Four of these per gripper, 1,200 a year, hold the ends of the two shafts on which its jaws swing. Each carries a spherical plain bearing, 30 mm outside with a 10 mm wide outer ring, its axis 24 mm above a 5 mm steel bar; on that bar, centred under the axis, are a slot 20.4 mm long across the shaft and 16.4 mm wide, and a hole for an M8 bolt from below at 27 mm either side. The shaft pushes with up to 2.6 kN along the bar, square to its own axis, in dust and with frequent reversals.

The push runs along the bar, where bolts in clearance holes slip once they lose their tension. A tab under the block, 20 x 16 mm and 4 mm deep, stands in the bar's slot and takes it then: 2.6 kN / (16 × 4) = 41 MPa. The tab has 0.2 mm of play either way, so the bolts must do more than hold the block down. Tightened to 17 kN each, as is usual for M8 of class 8.8, they hold 2 × 17 × 0.1 = 3.4 kN by friction even on oily steel, and keep the block from knocking at each reversal. The faces that they clamp must be kept free of paint, which creeps and slackens such short bolts: below 13 kN each, the block can slip.

The profile is laser-cut from 16 mm S235 plate, tab included, so each block needs little machining. That counts at 1,200 a year. The thickness covers the bearing's 10 mm ring with 3 mm to spare on each side.

The bearing's seat is bored for a press fit, because a laser-cut hole would be too rough. At 29.98 to 29.99 mm it presses on a ring of 29.991 to 30.000 mm by 0.001 to 0.020 mm; M7, the usual seat for such a bearing in steel, allows 0.021 at most. A bore of 29.96 mm would press by 0.031 to 0.040 mm, and the squeezed ring could bind on its ball. A 21 mm radius leaves 6 mm of steel round it. The foot is 72 mm long and 14 high, tapped through with two M8 on the 54 mm pitch, so no nuts are needed above.

The part in build123d (millimetres):

```python
"""Bearing block. Its axis is Z, its sole y = -BLOCK_H; it is tapped for bolts from under the bar."""

from collections import namedtuple
from build123d import *

Thread = namedtuple("Thread", "d pitch")
Bearing = namedtuple("Bearing", "bore d width")
M8 = Thread(8, 1.25)
TIGHT = 0.02
BLOCK_H, BLOCK_L, BLOCK_W, BLOCK_FOOT, BLOCK_PITCH, BLOCK_R, BLOCK_TAB = 24, 72, 16, 14, 54, 21, (20, 4)  # the jaws' bearing blocks
JAW_BEARING = Bearing(17, 30, 14)
BLOCK_SEAT = JAW_BEARING.d - TIGHT  # the bore's lower limit; the upper is 0.01 more

with BuildPart() as piece:
    with BuildSketch():
        with Locations((0, -BLOCK_H)):
            Rectangle(BLOCK_L, BLOCK_FOOT, align=(Align.CENTER, Align.MIN))
            Rectangle(2 * BLOCK_R, BLOCK_H, align=(Align.CENTER, Align.MIN))
            Rectangle(*BLOCK_TAB, align=(Align.CENTER, Align.MAX))
        Circle(BLOCK_R)
    extrude(amount=BLOCK_W)
    Hole(BLOCK_SEAT / 2, BLOCK_W)
    with Locations(*[Pos(s * BLOCK_PITCH / 2, -BLOCK_H, BLOCK_W / 2) * Rot(90, 0, 0) for s in (-1, 1)]):
        Hole(M8.d / 2, BLOCK_FOOT)

result = piece.part
```
